At the outboard end of the starboard aileron, something has to carry the hinge and close the wing's trailing edge. Datum: the hinge axis at the aileron's end face, with y aft. Leave 0.5 mm to the aileron. The wing there is about 20 mm deep at the hinge and tapers to an edge 75 mm behind it; you'll get the aerofoil as a file. Its 0.45 mm polycarbonate skins are glued on top and bottom.

The aileron turns on a carbon tube of 14 mm in a bought plain bush, 16 mm outside and 10 mm long. The bush must sit in your part, in line with the axis and with three more bushes inboard. A 3 mm plywood web closes the wing in front of the aileron, 12 to 15 mm ahead of the axis, and runs up to your part's inboard face. Outboard and ahead is foam, which we'll cut away to suit, up to 30 mm ahead of the axis and 12 mm outboard. Air load on this hinge is under 20 N. It's outdoors. One per aircraft, 60 a year.

The shape is a slice of aerofoil with a bore that must line up with three other hinges. Sintered PA12 gives both in one piece straight from the wing's surface, without a tool, and at under 20 N its strength isn't in question.

The block is 10 mm thick, the length of the bush, and starts 0.5 mm from the aileron. The top and bottom follow the inside of the skins with 0.1 mm for glue. The bore is 16.1 mm, so the bush is bonded in and can find its line on the tube before the glue sets. That leaves only one to two millimetres above and below the bore. The skins bonded over it close that thin place.

It runs from 27 mm ahead of the axis to 74 mm behind it, where it meets the glue line inside the edge. The front part gives the glue some area where the wing is deep. The back closes the trailing edge: the room between the skins is still 3 to 5 mm deep over the last 8 mm, which prints well, and a block that stopped at 67 mm would leave it open to the rain beside the aileron.

CAD program (CadQuery, mm):

```python
"""Starboard outer hinge block. The origin is on the hinge axis at the aileron's middle, with y aft and z up; outboard is -x, and the aileron's end face lies at x = -430."""

import math
import cadquery as cq

WING_WALL = 0.45
RIB = 3
BOND = 0.1
LIP = 2.0  # upright rim of a skin, above its parting
JOINT_X = 1215
TIP_X = 2250
PLANFORM = [(JOINT_X, 27, 460), (TIP_X, 108, 388)]  # x, leading edge, trailing edge
THICKNESS, CAMBER = 0.12, 0.028
AILERON = (10.5, 75)
AILERON_FROM = 1290
AILERON_TO = 2150
AILERON_Z = 5.8
AILERON_SHAFT = (14, 12)
HINGE_REACH = 12
HINGE_PLAY = 0.5
BUSH_WALL = 1
WEB_AT = 12  # the rear web, ahead of the hinge
FAR = 1200


def cos(degrees):
    return math.cos(math.radians(degrees))


def mix(a, b, share):
    return a + (b - a) * share


def steps(a, b, count):
    return [mix(a, b, k / count) for k in range(count + 1)]


def pacing(rows):
    """Mean run along rows of points, so that the sections of a loft share their knots."""
    runs = []
    for row in rows:
        lengths = [(b - a).Length for a, b in zip(row, row[1:])]
        runs.append([sum(lengths[:k]) for k in range(len(row))])
    return [sum(column) / len(rows) for column in zip(*runs)]


def inset(grid, depth, side):
    """The points of a skin, moved inward along its normals. side: 1 for a skin that arches upward, -1 for one that hangs."""

    def rate(line, k):
        if 0 < k < len(line) - 1:
            before, after = line[k] - line[k - 1], line[k + 1] - line[k]
            return before * (after.Length / before.Length) + after * (before.Length / after.Length)
        way = 1 if k == 0 else -1
        return ((line[k + way] - line[k]).normalized() * 1.5 - (line[k + 2 * way] - line[k + way]).normalized() * 0.5) * way

    columns = list(zip(*grid))
    normals = [[rate(row, j).cross(rate(columns[j], i)).normalized() for j in range(len(row))] for i, row in enumerate(grid)]
    inward = -math.copysign(1, normals[len(grid) // 2][len(grid[0]) // 2].z) * side
    out = []
    for i, (row, ways) in enumerate(zip(grid, normals)):
        moved = [p + n * (inward * depth) for p, n in zip(row, ways)]
        for end in (0, -1):  # the rim is upright, so its inside lies a whole wall further in
            along = rate(columns[end], i)
            across = cq.Vector(-along.y, along.x, 0).normalized()
            across = across * math.copysign(1, across.dot(row[len(row) // 2] - row[end]))
            short = depth - (moved[end] - row[end]).dot(across)
            for j in range(len(row) // 2):
                k = j if end == 0 else -1 - j
                moved[k] = moved[k] + across * (short * 0.6 ** j)
        out.append(moved)
    return out


def half_thickness(share):
    """NACA four-digit thickness, for a section as thick as it is long."""
    share = min(max(share, 0), 1)
    return 5 * (0.2969 * share ** 0.5 - 0.126 * share - 0.3516 * share ** 2 + 0.2843 * share ** 3 - 0.1036 * share ** 4)


def camber(share):
    return CAMBER * (1 - ((share - 0.4) / (0.4 if share < 0.4 else 0.6)) ** 2)


def wing_height(share, chord, side):
    return side * LIP + chord * (camber(share) + side * (THICKNESS - 2 * LIP / chord) * half_thickness(share))


def chord_shares(count=20):
    return [(1 - cos(a)) / 2 for a in steps(0, 180, count)]


def wing_edges(x):
    """Leading and trailing edge at x."""
    a, b = PLANFORM
    return [mix(a[i], b[i], (x - a[0]) / (b[0] - a[0])) for i in (1, 2)]


def panel_grid(side):
    """The panel's upper or lower skin, with z from the chord plane; it runs on a little past both ends."""
    (front0, back0), (front1, back1), grid = wing_edges(JOINT_X), wing_edges(TIP_X), []
    for t in (-0.02, 0.5, 1.02):
        front, back = mix(front0, front1, t), mix(back0, back1, t)
        grid.append([
            cq.Vector(
                mix(JOINT_X, TIP_X, t),
                mix(front, back, s),
                mix(wing_height(s, back0 - front0, side), wing_height(s, back1 - front1, side), t),
            )
            for s in chord_shares()
        ])
    return grid


def panel_line(x, side):
    """Points (y, z) of the glue line under a skin at x."""
    first, _, last = inset(panel_grid(side), WING_WALL + BOND, side)
    x0, x1 = (sum(p.x for p in row) / len(row) for row in (first, last))
    return [mix(a, b, (x - x0) / (x1 - x0)).toTuple()[1:] for a, b in zip(first, last)]


def panel_wire(x):
    """The outline of the room between the panel's skins at x."""
    upper, lower = ([cq.Vector(x, *p) for p in panel_line(x, side)] for side in (1, -1))
    splines = [cq.Edge.makeSpline(row, parameters=pacing(panel_grid(side))) for row, side in ((upper, 1), (lower, -1))]
    return cq.Wire.assembleEdges([
        splines[0],
        cq.Edge.makeLine(upper[-1], lower[-1]),
        splines[1],
        cq.Edge.makeLine(lower[0], upper[0]),
    ])


def panel_core():
    return cq.Solid.makeLoft([panel_wire(x) for x in (JOINT_X, TIP_X)], True)


def bush_seat(shaft):
    return shaft[0] + 2 * BUSH_WALL + BOND


AILERON_X = (AILERON_FROM + AILERON_TO) / 2
AILERON_SWEEP = math.degrees(math.atan2(PLANFORM[0][2] - PLANFORM[1][2], TIP_X - JOINT_X))
AILERON_LENGTH = AILERON_TO - AILERON_FROM
AILERON_HINGE = cq.Vector(AILERON_X, wing_edges(AILERON_X)[1] - AILERON[1], AILERON_Z)  # in the wing's frame


def hinge_block():
    """It fills the trailing edge at the aileron's outer end, as far as the glue line inside the edge, and carries the hinge tube."""
    start = AILERON_LENGTH / 2 + HINGE_PLAY
    front = -WEB_AT - RIB - 12
    room = (
        cq.Workplane("XY")
        .box(HINGE_REACH - 2, AILERON[1] - front, 2 * FAR, centered=(False, False, True))
        .translate((start, front, 0))
    )
    seat = cq.Workplane("YZ").circle(bush_seat(AILERON_SHAFT) / 2).extrude(FAR, both=True)
    return (
        cq.Workplane(obj=panel_core())
        .translate(AILERON_HINGE * -1)
        .rotate((0, 0, 0), (0, 0, 1), AILERON_SWEEP)
        .intersect(room)
        .cut(seat)
    )


result = hinge_block().mirror("YZ")
```
